At each end of a driverless vehicle, a scanner looks across through a low slot. Two uprights in that slot hold the guards and, at the front end, lamps, and back up the skirt's bottom pan.

Datum: x forward from the end cross plate's face, y from the vehicle's middle, z up from the floor.

- The cross plate's lower edge is at z = 32.
- The vehicle's front face is at x = 195, and its far side at y = -1,000. The corner between them is rounded to 100 mm in plan.
- The scanner's axis is at x = 107, y = 912. The upright's shadow must stay behind the vehicle's front face, across its whole width. The other end's scanner, with its axis at y = -912, watches the ground along the far side and round its corner.
- A lamp plate ends at y = 160, x = 82 to 85; its lamps stand out to x = 125 and need protection from knocks.
- A guard plate begins at y = 350, x = 75 to 78.
- The slot is open from z = 138 to 190.
- The pan's top is at z = 23. A high floor may press it up with 6 kN.
- Yearly need: 80.

The lamp plate and the guard plate need two side faces 190 mm apart, and the lamps need something beside them that stands further forward. A channel open toward the cross plate gives all of these in one piece. It is laser-cut from 4 mm S355, folded twice with an 8 mm inside radius, and welded on by its flanges.

The front face is at x = 130, 5 ahead of the lamps. That puts it 23 in front of the scanner's axis, so it throws a shadow. The shadow's edge reaches only x = 185 or so at the vehicle's far side, which is behind the front face at 195. It leaves the outline through the rounded corner, at about x = 182, y = -950. The ground that it hides from there on is left to the other end's scanner.

The channel runs from z = 26 to 200. It covers the slot's opening, and leaves 3 mm over the pan, so the pan touches only when a floor lifts it. Then 6 kN at 130 mm gives 0.78 kN m, about 21 MPa in the two flanges.

The model, in CadQuery:

```python
"""Slot post. A channel on the end cross plate; it stands in the scanner slot.
Drawn from its own front face, middle and lower end, which are at x = 130, y = 255 and z = 26 from the brief's datum."""

import cadquery as cq

LENGTH = 3500
SKIRT_LOW = 20
LINER_T = 3
LINER_TOP = 200
PILLAR_W = 190
PILLAR_INSET = 65
PILLAR_T = 4
PAN_TOP = SKIRT_LOW + LINER_T  # top of the skirt's bottom pan
POST_LOW = PAN_TOP + 3  # the uprights back the middle of a pan
MEMBER_T, MEMBER_X = 10, (290, 1030, 1550)  # centre, caster and end cross members
END_FACE = MEMBER_X[2] + MEMBER_T / 2
FLOOR_R = 8

deep = LENGTH / 2 - PILLAR_INSET - END_FACE
height = LINER_TOP - POST_LOW

inside = (
    cq.Workplane("XY", origin=(-deep, 0, 0))
    .box(deep - PILLAR_T, PILLAR_W - 2 * PILLAR_T, height, centered=(False, True, False))
    .edges("|Z and >X")
    .fillet(FLOOR_R)
)
upright = (
    cq.Workplane("XY", origin=(-deep, 0, 0))
    .box(deep, PILLAR_W, height, centered=(False, True, False))
    .edges("|Z and >X")
    .fillet(FLOOR_R + PILLAR_T)
    .cut(inside)
)

result = upright
```
